A folding quadcopter needs 200,000 of these rear arms a year, each carrying one geared rotor 66 mm from a vertical hinge. Measured from the hinge axis and the arm's underside, it turns through 112 degrees on a post tapering from 5.35 to about 5.2 mm, under a shoulder at height 10.15, and holds a motor can of 8.1 x 16.7 mm lying along it at height 5.45 with its face at x 56.4 and a 3 mm nose, two rubber bands round the can, 8.8 mm across before they are stretched, and a bronze bush of 4 x 2.5 mm on the rotor axis from height 9.6 to 12.1. A 1.1 mm cover closes it from below with 1.4 mm tapping screws at x 23.5, at x 56.7 (5.5 mm either side) and at x 74.8; it rises to height 3.2 at the first screw and, as a spigot of 9.1 mm radius, to 1.9 under the pod, but for a gap of 8 mm at the last screw, and from x 21 its detent tongue, 2.4 mm thick and up to 8.6 mm wide, runs back under the root to x 4.1 and must be free to bend upward; two 0.7 mm leads must reach the body past the hinge, the motor needs air, and a finger may push with 10 N at the rotor against a stop that ends about 4.5 mm along the arm from the hinge.

Ten newtons at 66 mm becomes 147 N at the stop, 4.5 mm from the hinge, so the root decides the shape. I mould the arm in ABS as a trough open below, with 1 mm walls, 11 mm wide and 10.8 mm high. At the root a thicker wall, three spokes from the hinge sleeve and a cross rib at 8.6 mm carry the push into the eye.

Two ribs bored 8.76 mm seat the motor's bands, a wall takes its nose, and a stop stands 0.25 mm behind the can. Six slots over the can let air in. The pod widens to 10.3 mm radius and rises in a dome to 13 mm, which holds the upper bush. The bush seat has eight flats with 0.09 mm of grip. They give a little, so the boss doesn't split when sizes scatter.

The leads pass round the sleeve and leave through a 4 mm notch that is open at the top of the eye. The top of the root lies 0.7 mm lower, to fit under the shoulder.

The part in CadQuery (millimetres):

```python
"""Rear left arm."""

import math
import cadquery as cq

WALL = 1.0
DRAFT = math.tan(math.radians(1))
PIN_DRAFT = math.tan(math.radians(0.6))
SIDES = (1, -1)
SMALL_PILOT = 1.1
SMALL_BOSS = 3.1
ARM_L = 66  # hinge to rotor
ARM_H, ARM_EDGE, COVER_T = 10.8, 1.0, 1.1
EYE_R, NECK_HALF, POD_R = 5.9, 5.5, 10.3
FLARE_X, FLARE_R = 49.5, 14
REAR_WEB = (7.5, 1.5, 8)  # web at the root: where it starts, x and y of its tip
ROOT_STEP, ROOT_LINE = 0.7, (1, 16)  # the root is lower, up to a slanted line: its x at y = -8 and 8
DOME_TOP, DOME_R, DOME_FLAT = 13, 9.6, 5.5
VENTS, VENT_Y, VENT_W = ((44.3, 3.8), (49.7, 3.8), (54.3, 2.8)), 2, 1.25  # middle, length
EYE_BORE = 5.4
SLEEVE_D = 7.3
STOP_PAD, STOP_RIB_X = (2.6, 12.4), 8.6
TONGUE_ARCH = (3.2, 3.7)  # half width and height of the arch in that rib, in which the detent's tongue bends
SPOKES = ((-42, 7.4), (-90, 5.4), (-145, 5.4))  # from the eye's sleeve to its wall: bearing and reach
GRIP_X, GRIP_Y, LEAD_D = 32, 1.2, 0.7  # the rib that grips the motor's leads
LEAD_NOTCH = (140, 4)  # bearing and width of the leads' way out of the eye, open to the top
TONGUE_ROOT = 21
ROOT_SCREW, ROOT_SEAT = 23.5, 3.2
POD_SCREWS = [(ARM_L - 9.3, s * 5.5) for s in SIDES]
RIM_SCREW = 8.8
RIM_BOSS = 3
GROOVE_R = 9.1
SPIGOT_H = 0.8
MOTOR_L = 16.7
MOTOR_NOSE = 3
MOTOR_X, MOTOR_Z = ARM_L - 9.6, 5.45
MOTOR_PLAY = 0.25  # behind the can, which is sold 16.5 to 16.9 long
BAND_AT = (4.15, 14.9)
CRADLE_D = 8.76
BUSH_BORE, BUSH_D, BUSH_L, BUSH_BOSS, BUSH_PROUD = 2.5, 4, 2.5, 6.3, 0.2
UPPER_BUSH_Z = 9.6
FLATS_PRESS = 0.09


def outline(corners, z=0, inset=0):
    """Lines and arcs round corners (x, y, radius) at height z, moved inward by inset."""
    points = [cq.Vector(x, y, z) for x, y, _ in corners]
    hand = math.copysign(1, sum(a.cross(b).z for a, b in zip(points, points[1:] + points[:1])))
    turns = []
    for k, (point, corner) in enumerate(zip(points, corners)):
        come, go = (point - points[k - 1]).normalized(), (points[(k + 1) % len(points)] - point).normalized()
        a, b = (cq.Vector(-v.y, v.x, 0) * hand for v in (come, go))
        turn = math.atan2(come.cross(go).z, come.dot(go)) * hand
        point = point + (a + b) * (inset / (1 + a.dot(b)))
        radius = corner[2] - math.copysign(1, turn) * inset if corner[2] else 0
        run = radius * math.tan(abs(turn) / 2)
        middle = point + (go - come).normalized() * (radius * (1 / math.cos(turn / 2) - 1))
        turns.append((point - come * run, middle, point + go * run))
    edges = []
    for (start, middle, end), following in zip(turns, turns[1:] + turns[:1]):
        if (end - start).Length > 1e-6:
            edges.append(cq.Edge.makeThreePointArc(start, middle, end))
        if (following[0] - end).Length > 1e-6:
            edges.append(cq.Edge.makeLine(end, following[0]))
    return cq.Wire.assembleEdges(edges)


def drafted(corners, *levels):
    """A solid through the outline at each level (height, inset)."""
    return cq.Workplane(obj=cq.Solid.makeLoft([outline(corners, z, inset) for z, inset in levels], True))


def tapered(corners, root, tip, inset=0, slope=DRAFT):
    """The outline, narrowing by the draft from height root to height tip."""
    return drafted(corners, (root, inset), (tip, inset + abs(tip - root) * slope))


def prism(corners, z0, z1):
    return cq.Workplane("XY", origin=(0, 0, z0)).polyline([(x, y) for x, y, _ in corners]).close().extrude(z1 - z0)


def peg(x, y, root, tip, d, slope=PIN_DRAFT):
    """A boss or core pin, d across at its root."""
    length = abs(tip - root)
    heading = cq.Vector(0, 0, math.copysign(1, tip - root))
    return cq.Workplane(obj=cq.Solid.makeCone(d / 2, d / 2 - length * slope, length, cq.Vector(x, y, root), heading))


def motor_rod(d):
    """A cylinder along the motor's axis."""
    return cq.Workplane("YZ", origin=(0, 0, MOTOR_Z)).circle(d / 2).extrude(ARM_L)


def seat(x, y, mouth, floor, d, slope=PIN_DRAFT):
    """A hole with a lead-in at its mouth, d across at half its depth."""
    return peg(x, y, mouth, floor, d + slope * abs(floor - mouth), slope).union(
        peg(x, y, mouth, mouth + math.copysign(0.3, floor - mouth), d + 0.4, 1))


def oblong(x0, x1, y0, y1, radius=0):
    return [(x0, y0, radius), (x1, y0, radius), (x1, y1, radius), (x0, y1, radius)]


def round_end(radius, distance, half):
    """Half width at the tip of an outline that runs from that half width, that far from an end's centre, into the end's radius."""
    reach = math.hypot(distance, half)
    return radius * math.tan(math.pi / 4 + (math.asin(radius / reach) - math.asin(half / reach)) / 2)


def along(origin, heading, x, y=0):
    """The point x ahead of origin and y to its left."""
    a = math.radians(heading)
    return origin[0] + x * math.cos(a) - y * math.sin(a), origin[1] + x * math.sin(a) + y * math.cos(a)


def turned(origin, heading, corners):
    """The corners, laid out from origin along the heading."""
    return [(*along(origin, heading, x, y), radius) for x, y, radius in corners]


def arm_outline():
    start, tip_x, tip_y = REAR_WEB
    pod, eye = round_end(POD_R, ARM_L - FLARE_X, NECK_HALF), round_end(EYE_R, FLARE_X, NECK_HALF)
    back = math.atan2(tip_y, tip_x) + math.acos(EYE_R / math.hypot(tip_x, tip_y))
    return [(-EYE_R, -eye, EYE_R), (FLARE_X, -NECK_HALF, FLARE_R), (ARM_L + POD_R, -pod, POD_R), (ARM_L + POD_R, pod, POD_R), (FLARE_X, NECK_HALF, FLARE_R),
            (start, EYE_R - 0.07, 5), (tip_x, tip_y, 1.8), (-EYE_R, EYE_R * math.tan((math.pi - back) / 2), EYE_R)]


def arm_root(shift=0):
    """Outline of the lower part at the root."""
    near, far = (x + shift for x in ROOT_LINE)
    return [(-20, -8, 0), (near, -8, 0), (far, 8, 0), (far, 20, 0), (-20, 20, 0)]


def dome(wall=0):
    base, top = (ARM_L + DOME_R - wall, ARM_H - 1.6 - wall / 2), (ARM_L + DOME_FLAT - wall / 4, DOME_TOP - wall)
    return (
        cq.Workplane("XZ")
        .moveTo(*base)
        .lineTo(ARM_L, base[1])
        .lineTo(ARM_L, top[1])
        .lineTo(*top)
        .tangentArcPoint(base, relative=False)
        .close()
        .revolve(360, (ARM_L, 0, 0), (ARM_L, 1, 0))
    )


def arm_room(share=1):
    wall = share * WALL
    room = tapered(arm_outline(), -1, ARM_H - wall, wall - DRAFT).cut(prism(arm_root(1.4 * wall), ARM_H - wall - ROOT_STEP, ARM_H))
    return room.union(dome(wall))


def bush_seat(mouth, floor):
    """Eight flats that give under the bush, so that it grips through the mould's scatter without splitting the boss."""
    flats = (
        cq.Workplane("XY", origin=(ARM_L, 0, mouth))
        .polygon(8, (BUSH_D - FLATS_PRESS) / math.cos(math.pi / 8))
        .extrude(floor - mouth)
    )
    return flats.union(peg(ARM_L, 0, mouth, mouth + math.copysign(0.3, floor - mouth), BUSH_D + 0.4, 1))


def lead_notch():
    bearing, width = LEAD_NOTCH
    return tapered(turned((0, 0), bearing, oblong(SLEEVE_D / 2 + 0.3, 12, -width / 2, width / 2)), -1, ARM_H)


def cover_room():
    """Where the cover lies under the arm's walls."""
    return prism(oblong(TONGUE_ROOT, 100, -20, 20), -1, COVER_T)


body = (
    tapered(arm_outline(), 0, ARM_H)
    .clean()
    .faces(">Z")
    .edges()
    .fillet(ARM_EDGE)
    .cut(drafted(arm_root(), (ARM_H - ROOT_STEP, 0), (ARM_H + 0.1, -0.5)))
    .union(dome())
    .cut(arm_room())
    .cut(lead_notch())
    .cut(cover_room())
)
for x, length in VENTS:
    body = body.cut(
        cq.Workplane("XY", origin=(0, 0, ARM_H))
        .pushPoints([(x, VENT_Y), (x, -VENT_Y)])
        .slot2D(length, VENT_W)
        .extrude(-WALL)
    )

# inside
roof, root_roof = ARM_H - WALL / 2, ARM_H - ROOT_STEP - 0.2
body = (
    body.union(peg(0, 0, root_roof, 0, SLEEVE_D + 0.1))
    .cut(peg(0, 0, 0, ARM_H, EYE_BORE + 0.1, 0.009))
    .cut(peg(0, 0, 0, 0.5, EYE_BORE + 0.7, 1))
)

# a thicker wall, three spokes and a cross rib take the push of the open stop
body = body.union(tapered(oblong(*STOP_PAD, 0.4 - EYE_R, 2.3 - EYE_R), root_roof, 0, slope=PIN_DRAFT))
for bearing, reach in SPOKES:
    body = body.union(tapered(turned((0, 0), bearing, oblong(SLEEVE_D / 2 - 0.5, reach, -0.65, 0.65)), root_roof, 0, slope=PIN_DRAFT))
stop_rib = (
    tapered(oblong(STOP_RIB_X - 0.6, STOP_RIB_X + 0.6, 0.5 - EYE_R, EYE_R - 0.4), root_roof, 0, slope=PIN_DRAFT)
    .cut(tapered(oblong(STOP_RIB_X - 2, STOP_RIB_X + 2, -TONGUE_ARCH[0], 4), -1, TONGUE_ARCH[1], slope=PIN_DRAFT))
    .cut(tapered(oblong(STOP_RIB_X - 2, STOP_RIB_X + 2, 3.2, 4.7), -1, MOTOR_Z + 1.2, slope=PIN_DRAFT))
)
grip_rib = (
    tapered(oblong(GRIP_X - 0.55, GRIP_X + 0.55, 0.5 - NECK_HALF, NECK_HALF - 0.5), roof - 0.3, MOTOR_Z - 1.5, slope=PIN_DRAFT)
    .cut(prism(oblong(GRIP_X - 1, GRIP_X + 1, GRIP_Y - LEAD_D + 0.03, GRIP_Y + LEAD_D - 0.03), 0, MOTOR_Z + LEAD_D / 2))
)
body = body.union(stop_rib).union(grip_rib)
for bearing in (-90, 90):  # the cover's spigot lands on these ribs, which take a hard landing
    body = body.union(tapered(turned((ARM_L, 0), bearing, oblong(GROOVE_R - 0.7, POD_R - 0.6, -0.6, 0.6)), ARM_H - 0.9, COVER_T + SPIGOT_H, slope=PIN_DRAFT))

body = (
    body.union(peg(ROOT_SCREW, 0, roof - 0.4, ROOT_SEAT, SMALL_BOSS + 0.2))
    .cut(seat(ROOT_SCREW, 0, ROOT_SEAT, ARM_H - WALL - 0.2, SMALL_PILOT))
)
for x, y in POD_SCREWS:
    body = (
        body.union(peg(x, y, roof - 0.2, COVER_T, SMALL_BOSS))
        .cut(seat(x, y, COVER_T, ARM_H - WALL - 0.2, SMALL_PILOT))
    )
body = (
    body.union(peg(ARM_L + RIM_SCREW, 0, DOME_TOP - 1, COVER_T, RIM_BOSS).intersect(arm_room(0.5)))
    .cut(seat(ARM_L + RIM_SCREW, 0, COVER_T, ARM_H - 2 * WALL, SMALL_PILOT))
)

# motor seat: two cradle ribs, a wall that takes its nose, and a stop behind it
half = NECK_HALF - WALL / 2
for back in BAND_AT:
    body = body.union(
        tapered(oblong(MOTOR_X - back - 0.5, MOTOR_X - back + 0.5, -half, half), roof - 0.3, MOTOR_Z + 1.9)
        .cut(motor_rod(CRADLE_D))
    )
nose_wall = (
    tapered(oblong(MOTOR_X + 0.05, MOTOR_X + 1.05, -half, half), roof, MOTOR_Z - 1, slope=PIN_DRAFT)
    .cut(motor_rod(MOTOR_NOSE + 0.04))
    .cut(prism(oblong(0, ARM_L, -MOTOR_NOSE / 2 - 0.02, MOTOR_NOSE / 2 + 0.02), 0, MOTOR_Z))
)
motor_end = MOTOR_X - MOTOR_L - MOTOR_PLAY
body = (
    body.union(nose_wall)
    .union(prism(oblong(motor_end - WALL, motor_end, -half, half), MOTOR_Z + 2, roof - 0.3))
    .union(peg(ARM_L, 0, DOME_TOP - WALL / 2, UPPER_BUSH_Z + BUSH_PROUD, BUSH_BOSS))
    .cut(bush_seat(UPPER_BUSH_Z + BUSH_PROUD, UPPER_BUSH_Z + BUSH_L))
    .cut(cq.Workplane("XY", origin=(ARM_L, 0, UPPER_BUSH_Z)).circle((BUSH_BORE + 0.4) / 2).extrude(DOME_TOP - UPPER_BUSH_Z))
)

result = body
```
